- Closes the top of a small steering servo, locates its output bush and gear pins, and mounts it on a truck.
- Datum: output axis; z = 0 at the servo's floor; +x toward the cable end. Sizes in mm.
- Middle case below: 30.3 × 15.8 at z 19.5, centred on x −7.25; tongues rise 2.6 from it, 1.15 inside its edge. Four 1.4 screws rise at x 6.15 and −20.65, y ±6.15.
- Bush: Ø7.06 × 1.8, underside at z 27.9.
- Pins: Ø1.5 at x −7.95, top at z 28.3; Ø1.2 at x −14.85, top at z 27.9. Their gears reach z 25.9 and 23.15.
- Output wheel: Ø13.3, z 23.3 to 25.8.
- Stop dog on the shaft: 2 wide, 5.8 reach, z 25.8 to 27.5. Stop it 90° either side of +x, against 0.216 N m.
- Saver hub: Ø9, underside at z 31.0.
- Link on the saver's arm: Ø7.8 eye, underside at z 24.5. At full lock it passes close by the ear, centred on x 12.8, y −11.2.
- Truck: grommets for Ø4.4 slots, 38.5 × 8.4 apart, on a tray at z 21.8.
- 200,000 a year.

Bush, pins and stops must sit true to each other, so one mould core forms all their seats. ABS, injection moulded and parted under the ears, suits 200,000 a year.

- The long pin is pressed 2.25 mm deep with 0.015 mm of interference, 1 % of its diameter, which ABS can bear for good. The short pin's seat is 4.6 mm deep and 0.02 mm loose, for glue. Ribs tie both bosses to the walls.
- Two lugs start 3.6 mm from the axis. The dog overlaps them by 2.2 × 1.4 mm; 0.216 N m at 4.7 mm is 46 N, so 15 MPa.
- The side walls are relieved to Ø13.9 round the output wheel, which leaves 0.3 mm a side.
- The ears are 2.5 mm thick, with open slots and a small rib each. One prong is short.
- A ring at z 30.8 stays 0.2 mm below the saver hub and catches it if the arm is pushed down.

The model, in build123d:

```python
"""Top cover."""

import math
from build123d import *

CASE_L, CASE_W, CASE_H = 30.5, 16, 29
END_X = CASE_W / 2  # the cable end
CASE_X = END_X - CASE_L / 2  # the middle of the case
CORNER_R, EDGE_R = 1.1, 0.3
SEAM_LOW, SEAM_HIGH = 9.5, 19.5
DRAFT = 0.6
TOP_DRAFT = 1
WALL, RIB = 1.1, 1.05
TOP_INSET = (SEAM_HIGH - SEAM_LOW) * math.tan(math.radians(DRAFT))  # keeps the upper seam flush
PLAY, PILOT_PLAY = 0.1, 0.05  # a side, in pockets and on what locates
CEILING = CASE_H - WALL
SCREW_IN, SCREW_BOSS_R = 1.85, 1.75
SCREW_PITCH = (CASE_L - 2 * SCREW_IN, CASE_W - 2 * SCREW_IN)
SCREW_HOLE = 1.55
SCREW_PILOT = 1.15
PILOT_DEPTH = 7
PAD_R, PAD_BACK, PAD_BACK_W, PAD_TOP = 7.3, -6.2, 13.4, 30.3
RING_D, RING_TOP = 10.6, 30.8
EAR_L, EAR_LOW, EAR_TOP, EAR_R = 6, 21.8, 24.3, 1
SLOT_D, SLOT_MOUTH, SLOT_PITCH = 4.4, 3, (38.5, 8.4)
PRONG_L, PRONG_CHAMFER = 3.6, 0.4  # the prong on the side of the arm is short
GUSSET_L, GUSSET_H = 1.7, 2.2
MODULE = 0.3
MESH_2 = (MODULE, 10, 36, 1.2)
MESH_3 = (MODULE, 10, 36, 1.6)
MESH_4 = (MODULE, 10, 43, 2.5)
MIDDLE_X = -MESH_4[0] * (MESH_4[1] + MESH_4[2]) / 2
SECOND_X = MIDDLE_X - MESH_3[0] * (MESH_3[1] + MESH_3[2]) / 2
WHEEL_2_Z = 19.85
WHEEL_3_Z = 21.4
END_PLAY = 0.15
PINION_2_FACE = 2.1
PINION_3_FACE = 2.9
LEAD_IN, SEAT_LEAD_IN = 0.1, 0.3  # at pin seats and screw pilots, and at the mouth of the bush's seat
LONG_PIN_D = 1.5
LONG_PIN_TOP = 28.3
SHORT_PIN_D = 1.2
SHORT_PIN_TOP = CEILING
SEAT_PLAY = 0.02
PIN_PRESS = LONG_PIN_D / 100  # as much as ABS bears for good; it holds the long pin true while the gears go on
PIN_BOSS_D = 3.5
WHEEL_CLEAR = 0.4
LONG_BOSS_Z = WHEEL_3_Z + MESH_3[3] + PINION_3_FACE + END_PLAY
SHORT_BOSS_Z = WHEEL_2_Z + MESH_2[3] + PINION_2_FACE + END_PLAY
BUSH_D = 7
BUSH_Z = CEILING
BUSH_L = 1.8
SHAFT_HOLE = 4.6
DOG_W = 2
LUG_Z, LUG_T, LUG_IN = 26.1, 2.3, 3.6  # 46 N at stall is 15 MPa on a lug
WHEEL_ROOM_D = 13.9  # the walls are relieved round the output wheel
LOW = (Align.CENTER, Align.CENTER, Align.MIN)


def level(z):
    return Plane.XY.offset(z)


def screw_places():
    return [(CASE_X + i * SCREW_PITCH[0] / 2, j * SCREW_PITCH[1] / 2) for i in (-1, 1) for j in (-1, 1)]


def case_outline(z, inset=0):
    with BuildSketch(level(z)) as outline:
        with Locations((CASE_X, 0)):
            RectangleRounded(CASE_L - 2 * inset, CASE_W - 2 * inset, CORNER_R - inset)
    return outline.sketch


def room_outline(z, inset=0, play=0):
    """The inside of the case, between the four screw bosses."""
    with BuildSketch(level(z)) as room:
        with Locations((CASE_X, 0)):
            Rectangle(CASE_L - 2 * (WALL + inset), CASE_W - 2 * (WALL + inset))
        with Locations(*screw_places()):
            Circle(SCREW_BOSS_R + play, mode=Mode.SUBTRACT)
    return room.sketch


def top_cover_room():
    """What the core forms inside the top cover."""
    with BuildPart() as room:
        extrude(room_outline(SEAM_HIGH, TOP_INSET), amount=CEILING - SEAM_HIGH, taper=DRAFT)
        with Locations((0, 0, SEAM_HIGH)):
            Cone(WHEEL_ROOM_D / 2 + PLAY, WHEEL_ROOM_D / 2, LUG_Z - SEAM_HIGH, align=LOW)
        # bosses for the two gear pins, ribbed to the walls
        for x, z in ((MIDDLE_X, LONG_BOSS_Z), (SECOND_X, SHORT_BOSS_Z)):
            with Locations((x, 0, z)):
                Cone(PIN_BOSS_D / 2, PIN_BOSS_D / 2 + PILOT_PLAY, CEILING - z, align=LOW, mode=Mode.SUBTRACT)
            with BuildSketch(level(CEILING)):
                with Locations((x, 0)):
                    Rectangle(RIB + 0.1, CASE_W)
                    if x == SECOND_X:
                        Rectangle(CASE_W / 2, RIB + 0.1, align=(Align.MAX, Align.CENTER))
            extrude(amount=CEILING - z - WHEEL_CLEAR, dir=(0, 0, -1), taper=DRAFT, mode=Mode.SUBTRACT)
        # two lugs that stop the output's dog
        with Locations(*[(-DOG_W / 2, s * (LUG_IN + CASE_W / 2) / 2, LUG_Z) for s in (-1, 1)]):
            Box(LUG_T, CASE_W / 2 - LUG_IN, CEILING - LUG_Z, align=(Align.MAX, Align.CENTER, Align.MIN), mode=Mode.SUBTRACT)
        # seats
        with Locations((0, 0, BUSH_Z)):
            Cylinder(BUSH_D / 2, BUSH_L, align=LOW)
            Cone(BUSH_D / 2 + SEAT_LEAD_IN, BUSH_D / 2, SEAT_LEAD_IN, align=LOW)
            Cylinder(SHAFT_HOLE / 2, RING_TOP - BUSH_Z, align=LOW)
        for x, d, mouth, floor in ((MIDDLE_X, LONG_PIN_D - PIN_PRESS, LONG_BOSS_Z, LONG_PIN_TOP), (SECOND_X, SHORT_PIN_D + SEAT_PLAY, SHORT_BOSS_Z, SHORT_PIN_TOP)):
            with Locations((x, 0, mouth)):
                Cylinder(d / 2, floor - mouth, align=LOW)
                Cone(d / 2 + LEAD_IN, d / 2, LEAD_IN, align=LOW)
    return room.part


with BuildPart() as cover:
    extrude(case_outline(EAR_LOW, TOP_INSET), amount=CASE_H - EAR_LOW, taper=TOP_DRAFT)
    fillet(cover.edges().group_by(Axis.Z)[-1], EDGE_R)
    # ears, blended into the end walls, with their open slots
    with Locations((CASE_X, 0, EAR_LOW)):
        Box(CASE_L + 3 * EAR_L, CASE_W + EAR_L, EAR_TOP - EAR_LOW, align=LOW)
    fillet(cover.faces().filter_by(Plane.XY).sort_by(Axis.Z)[1].inner_wires()[0].edges(), EDGE_R)
    with BuildSketch(level(EAR_LOW)):
        with Locations((CASE_X, 0)):
            RectangleRounded(CASE_L + 2 * EAR_L, CASE_W - 2 * TOP_INSET, EAR_R)
    extrude(amount=CASE_H - EAR_LOW, taper=TOP_DRAFT, mode=Mode.INTERSECT)
    extrude(case_outline(SEAM_HIGH, TOP_INSET), amount=EAR_LOW - SEAM_HIGH)
    with BuildSketch(level(EAR_LOW)):
        with Locations((CASE_X, 0)):
            with GridLocations(*SLOT_PITCH, 2, 2):
                Circle(SLOT_D / 2)
            with GridLocations(SLOT_PITCH[0] + SLOT_D, SLOT_PITCH[1], 2, 2):
                Rectangle(SLOT_D, SLOT_MOUTH)
        with Locations((END_X + PRONG_L, -SLOT_PITCH[1] / 2)):
            Rectangle(EAR_L, SLOT_D, align=(Align.MIN, Align.MAX))
    extrude(amount=EAR_TOP - EAR_LOW, mode=Mode.SUBTRACT)
    chamfer(cover.edges().sort_by_distance((END_X + PRONG_L, -CASE_W / 2, (EAR_LOW + EAR_TOP) / 2))[0], PRONG_CHAMFER)
    with BuildSketch(Plane.XZ):
        for s in (-1, 1):
            root = CASE_X + s * (CASE_L / 2 - EDGE_R)
            corners = [(root, EAR_TOP), (root + s * (GUSSET_L + EDGE_R), EAR_TOP), (root, EAR_TOP + GUSSET_H)]
            Polygon(*corners[::s], align=None)
    extrude(amount=RIB / 2, both=True)
    # raised pad and ring round the output
    with BuildSketch(level(CASE_H)) as pad:
        with BuildLine():
            nose = ThreePointArc((0, -PAD_R), (PAD_R, 0), (0, PAD_R))
            TangentArc(nose @ 1, (PAD_BACK, PAD_BACK_W / 2), tangent=nose % 1)
            Line((PAD_BACK, PAD_BACK_W / 2), (PAD_BACK, -PAD_BACK_W / 2))
            TangentArc(nose @ 0, (PAD_BACK, -PAD_BACK_W / 2), tangent=-(nose % 0))
        make_face()
        fillet(pad.vertices().group_by(Axis.X)[0], 0.6)
    extrude(amount=PAD_TOP - CASE_H)
    fillet(cover.edges().group_by(Axis.Z)[-1], EDGE_R)
    with Locations((0, 0, PAD_TOP)):
        Cylinder(RING_D / 2, RING_TOP - PAD_TOP, align=LOW)
    fillet(cover.edges().group_by(Axis.Z)[-1], EDGE_R)
    add(top_cover_room(), mode=Mode.SUBTRACT)
    with Locations(*[(x, y, SEAM_HIGH) for x, y in screw_places()]):
        Cone(SCREW_PILOT / 2, SCREW_PILOT / 2 - PILOT_DEPTH * math.tan(math.radians(DRAFT)), PILOT_DEPTH, align=LOW, mode=Mode.SUBTRACT)
        Cone(SCREW_HOLE / 2, SCREW_PILOT / 2 - LEAD_IN, 0.4, align=LOW, mode=Mode.SUBTRACT)

result = cover.part
```
